Two of these hang a fixed wheel axle under the base plate of a drive module. Datum: axle centre; x is along the axle from the module's middle, y is the direction of travel.

- Base plate: underside 51 mm above the axle, with 9 mm holes at y = ±13 and 5 mm dowel holes at y = ±24, all at x = 92. The dowel holes are reamed through plate and block together, with the axle in place.
- Axle: 25 mm, with a shoulder at x = 83.9. It must not turn or creep.
- Chain: its pins start at x = 102.3.
- A 2 mm chain shield fixes to the inner face by M4 screws at y = ±23, level with the axle.
- The motor mount, on the −y side, must be pushed away to tension the chain, 22 mm above the axle. The adjuster is reached from +y.
- Loads: 1.1 kN upward, 600 N along y, 330 N along x.

Indoor, greasy. 600 a year.

Between axle shoulder and chain there are 18.4 mm, so the block is 16 mm thick and keeps 2.3 mm from the chain's pins. A milled S235 block suits this: holes enter from five faces, and a folded bracket would give the axle too little length.

It is 60 wide and 73 high, with 8 mm chamfers on the lower corners. Two M8 threads, 15 deep, hang it from the plate, and two 5 mm dowels fix its place. The worst load on the screws is the 330 N sideways: 330 × 51 / 8 = 2.1 kN, or about 1 kN each, well within an M8's preload.

An M8 set screw from below locks the axle. The chain adjuster runs through the block: 20 mm of M6 thread on the motor side, then 40 mm of clearance for the key. That hole passes 6 mm above the bore and 7 mm below the drilled M8 holes.

The model, in build123d:

```python
"""Axle seat.

The origin is on the axle's centre line, midway through the block's thickness (x = 92 in the brief).
Here x points down, y is the brief's y, and z runs along the axle, away from the module's middle.
"""

from build123d import *

PITCH = {3: 0.5, 4: 0.7, 5: 0.8, 6: 1, 8: 1.25, 10: 1.5}  # ISO metric coarse
CLEAR = {3: 3.4, 4: 4.5, 5: 5.5, 6: 6.6, 8: 9, 10: 11}  # ISO 273 medium
DOWEL_D = 5
DOWEL_DEPTH = 9
WHEEL_D = 150
AXLE_Z = WHEEL_D / 2
AXLE_D = 25
BASE_Z = 126
SEAT_T = 16
SEAT_W = 60
SEAT_BELOW = 22
SEAT_SCREW_Y = 13
SEAT_DOWEL_Y = 24
JACK_Z = 97
JACK_THREAD = 20
SHIELD_SCREW_Y = 23
HIGH = (Align.CENTER, Align.CENTER, Align.MAX)
UP, DOWN, RIGHT, LEFT, BACK, FRONT = (0, 0, 1), (0, 0, -1), (1, 0, 0), (-1, 0, 0), (0, 1, 0), (0, -1, 0)
SIGNS = (1, -1)


def facing(x, y, z, way=UP):
    """A place whose z axis points along way."""
    return Plane((x, y, z), z_dir=way).location


def level(points, z, way=UP):
    return [facing(x, y, z, way) for x, y in points]


def holes(places, d, depth):
    """Holes that start at the places and run against their z axes."""
    with Locations(*places):
        Cylinder(d / 2, depth, align=HIGH, mode=Mode.SUBTRACT)


def core_depth(d, depth):
    return depth + 3 * PITCH[d]


def tapped(places, d, depth):
    """Blind threads, drilled three pitches deeper."""
    holes(places, d, depth)
    holes(places, d - PITCH[d], core_depth(d, depth))


def dowel_holes(places):
    """Blind and reamed, ending in the drill's point."""
    holes(places, DOWEL_D, DOWEL_DEPTH)
    with Locations(*[p * Pos(0, 0, -DOWEL_DEPTH) for p in places]):
        Cone(0, DOWEL_D / 2, 0.3 * DOWEL_D, align=HIGH, mode=Mode.SUBTRACT)


SEAT_THREADS = [facing(AXLE_Z - BASE_Z, s * SEAT_SCREW_Y, 0, LEFT) for s in SIGNS]
SEAT_DOWELS = [facing(AXLE_Z - BASE_Z, s * SEAT_DOWEL_Y, 0, LEFT) for s in SIGNS]
SEAT_SET, SEAT_JACK = facing(SEAT_BELOW, 0, 0, RIGHT), facing(AXLE_Z - JACK_Z, -SEAT_W / 2, 0, FRONT)
JACK_WAY = facing(AXLE_Z - JACK_Z, SEAT_W / 2, 0, BACK)
SHIELD_THREADS = level([(0, s * SHIELD_SCREW_Y) for s in SIGNS], -SEAT_T / 2, DOWN)
EDGE_THREAD = 13
SMALL_DEPTH = 8

with BuildPart() as part:
    with BuildSketch() as block:
        with Locations(((SEAT_BELOW + AXLE_Z - BASE_Z) / 2, 0)):
            Rectangle(SEAT_BELOW + BASE_Z - AXLE_Z, SEAT_W)
        chamfer(block.vertices().group_by(Axis.X)[-1], 8)
        Circle(AXLE_D / 2, mode=Mode.SUBTRACT)
    extrude(amount=SEAT_T / 2, both=True)
    chamfer([e for e in part.edges().filter_by(GeomType.CIRCLE)], 0.5)
    tapped(SEAT_THREADS, 8, EDGE_THREAD + 2)
    dowel_holes(SEAT_DOWELS)
    holes([SEAT_SET], 8, SEAT_BELOW)
    holes([SEAT_JACK], 6, JACK_THREAD)
    holes([JACK_WAY], CLEAR[6], SEAT_W - JACK_THREAD)
    tapped(SHIELD_THREADS, 4, SMALL_DEPTH)

result = part.part
```
